Each IGBT chip in a power module is linked to its gate track and its emitter-sense track by one fine wire apiece. Both wires are to be the same.
- From the middle of the foot on the chip to the middle of the foot on the track: 5.8 mm.
- The chip's top lies 0.2 mm above the track's.
- The track is 1.2 mm wide, and the wire meets it crosswise.
- On the way, the sense wire crosses the chip's rim 3.9 mm from the first foot's middle, and the edge of load copper, level with the track, at 4.4 mm. Both can be at 1200 V. Keep 0.3 mm clear; gel fills the space.
- Pulses of 2 A, 0.15 A rms.
- Ultrasonically welded at both ends; the chips heat and cool in service.
- 400,000 a year.

Aluminium bonds ultrasonically both to chips and to copper. A 0.3 mm wire has 0.07 mm², so 0.15 A rms is about 2 A/mm²; the size is set by handling and bonding, not by heat.

The wire is bent into an arch between two flat feet. Each foot is 0.8 mm long, which fits the 1.2 mm track with 0.2 mm to spare at each end. From the feet it climbs at 45°, through bends of 1 mm radius, to about 2.0 mm above the track. The arch can flex as the parts expand.

The steep descent also gives the clearance: the sense wire passes the chip's rim at 0.56 mm and the load copper's edge at 0.35 mm. At 1200 V the latter is 3.4 kV/mm, so the gel must fill that gap without bubbles.

CAD program (FreeCAD, mm):

```python
"""Gate wire."""

import math
import FreeCAD as App
import Part
from FreeCAD import Vector

CHIP_T = 0.2
GATE_D, GATE_SPAN = 0.3, 5.8  # feet and loops keep clear of the chips' high-voltage rims
LOOP_ANGLE, LOOP_R, BOND_FOOT, SQUASH = 45, 1, 0.8, 0.03


def loop_path(d, span):
    """A bond's corners, as (x, z): a foot on the chip at x = 0, an arch, and a foot on the track at x = span."""
    slope = math.tan(math.radians(LOOP_ANGLE))
    heel = BOND_FOOT / 2 + LOOP_R * math.tan(math.radians(LOOP_ANGLE / 2))
    low, crest = d / 2 - SQUASH, (span - CHIP_T / slope) / 2
    return [(-BOND_FOOT / 2, low + CHIP_T), (heel, low + CHIP_T), (crest, low + CHIP_T + (crest - heel) * slope),
            (span - heel, low), (span + BOND_FOOT / 2, low)]


def rounded_path(points, radius):
    """A wire of straight lines through the points, with an arc at each inner corner."""
    edges = []
    start = points[0]
    for before, corner, after in zip(points, points[1:], points[2:]):
        a = (before - corner).normalize()
        b = (after - corner).normalize()
        half = a.getAngle(b) / 2
        setback = radius / math.tan(half)
        arc_start = corner + a * setback
        arc_middle = corner + (a + b).normalize() * (radius / math.sin(half) - radius)
        arc_end = corner + b * setback
        edges.append(Part.LineSegment(start, arc_start).toShape())
        edges.append(Part.Arc(arc_start, arc_middle, arc_end).toShape())
        start = arc_end
    edges.append(Part.LineSegment(start, points[-1]).toShape())
    return Part.Wire(edges)


d = GATE_D
span = GATE_SPAN

corners = [Vector(x, 0, z) for x, z in loop_path(d, span)]
middle = rounded_path(corners, LOOP_R)
profile = Part.Wire([Part.makeCircle(d / 2, corners[0], Vector(1, 0, 0))])
wire = middle.makePipeShell([profile], True, False)

result = wire
Part.show(result)
```
